A gearbox turns a robot's load plate through this pinion and a ring gear of 128 teeth, module 2.5, 20° pressure angle, whose axis is 185 mm away. Heights are from the gearbox's face. The ring's teeth reach from 25 to 47 mm. The gearbox shaft is 14 mm in diameter from its shoulder at 5 mm up to 35 mm, with a 5 mm parallel key and an M5 thread in its end. Between 6 and 18 mm a bought needle bearing, without an inner ring, is there to support the pinion on a 30 mm journal. Peak torque at the plate is 400 N m, in both directions, with many short moves a day. Backlash should stay near 0.25 mm; the ring's teeth are thinned by 0.125 mm, which gives half of it. The yearly need is 800.

The centre distance fixes 20 teeth: 2.5 × (128 + 20)/2 = 185 mm. At peak the teeth push with 400/0.16 = 2.5 kN. On the ring's 22 mm of face that gives about 140 MPa at the root, which suits case-hardened 16MnCr5.

The same hardening serves the hub. Its 30 mm surface is the needles' track, ground after hardening. Without that bearing the side force would bend the slim gearbox shaft from 36 mm away.

The hub is 18 mm long and the teeth 26 mm, so they overlap the ring by 2 mm at each end. The hub is smaller than the 43.75 mm root circle, so the hob runs out freely. A 0.8 mm fillet joins the two.

The 14 mm bore has a broached keyway right through, and an end screw with a washer holds the pinion on the shaft.

The part in CadQuery (millimetres):

```python
"""Pinion. z = 0 is the hub's end, which seats on the shaft's shoulder, 5 mm above the gearbox's face."""

import math
import cadquery as cq

SHAFT_D = 14
MODULE = 2.5
PINION_TEETH = 20
BACKLASH = 0.25
PINION_HUB_D, PINION_HUB_H, PINION_W = 30, 18, 26


def polar(r, angle):
    return cq.Vector(r * math.cos(math.radians(angle)), r * math.sin(math.radians(angle)), 0)


JOURNAL_FILLET = 0.8


def gear(teeth, phase=0):
    """Involute spur teeth of 20 degrees; the first stands at the angle phase."""
    pitch = MODULE * teeth / 2
    base, root, tip = pitch * math.cos(math.radians(20)), pitch - 1.25 * MODULE, pitch + MODULE
    involute = lambda r: math.degrees(math.tan(a := math.acos(min(base / r, 1))) - a)
    half = lambda r: math.degrees((math.pi * MODULE - BACKLASH) / (4 * pitch)) + involute(pitch) - involute(r)
    start = max(base, root + 0.3 * MODULE)
    radii = [start + (tip - start) * f for f in (0, 0.1, 0.3, 0.6, 1)]
    foot = min(half(start) + math.degrees(0.3 * MODULE / root), 170 / teeth)

    def flank(side):
        return cq.Edge.makeSpline([polar(r, side * half(r)) for r in radii])

    def root_arc(side):
        angle = side * half(start)
        return cq.Edge.makeTangentArc(polar(start, angle), polar(-1, angle), polar(root, side * foot))

    tooth = [
        root_arc(-1),
        flank(-1),
        cq.Edge.makeThreePointArc(polar(tip, -half(tip)), polar(tip, 0), polar(tip, half(tip))),
        flank(1),
        root_arc(1),
        cq.Edge.makeLine(polar(root, foot), polar(root, 360 / teeth - foot)),
    ]
    return cq.Wire.assembleEdges(
        [
            edge.rotate(cq.Vector(0, 0, 0), cq.Vector(0, 0, 1), phase + 360 * k / teeth)
            for k in range(teeth)
            for edge in tooth
        ]
    )


KEY, KEYWAY_TO = 5, 2.3  # DIN 6885 A 5 x 5


def keyway(bore, length):
    return cq.Workplane("XY").box(bore / 2 + KEYWAY_TO, KEY, length, centered=(False, True, False))


teeth = (
    cq.Workplane("XY")
    .add(gear(PINION_TEETH))
    .toPending()
    .extrude(PINION_W)
    .translate((0, 0, PINION_HUB_H))
)

result = (
    cq.Workplane("XY")
    .circle(PINION_HUB_D / 2)
    .extrude(PINION_HUB_H)
    .union(teeth)
    .edges(cq.selectors.NearestToPointSelector((0, 0, PINION_HUB_H)))
    .fillet(JOURNAL_FILLET)
    .faces("<Z")
    .workplane(origin=(0, 0, 0))
    .hole(SHAFT_D)
    .faces("<Z")
    .edges()
    .chamfer(0.5)
    .cut(keyway(SHAFT_D, PINION_HUB_H + PINION_W))
)
```
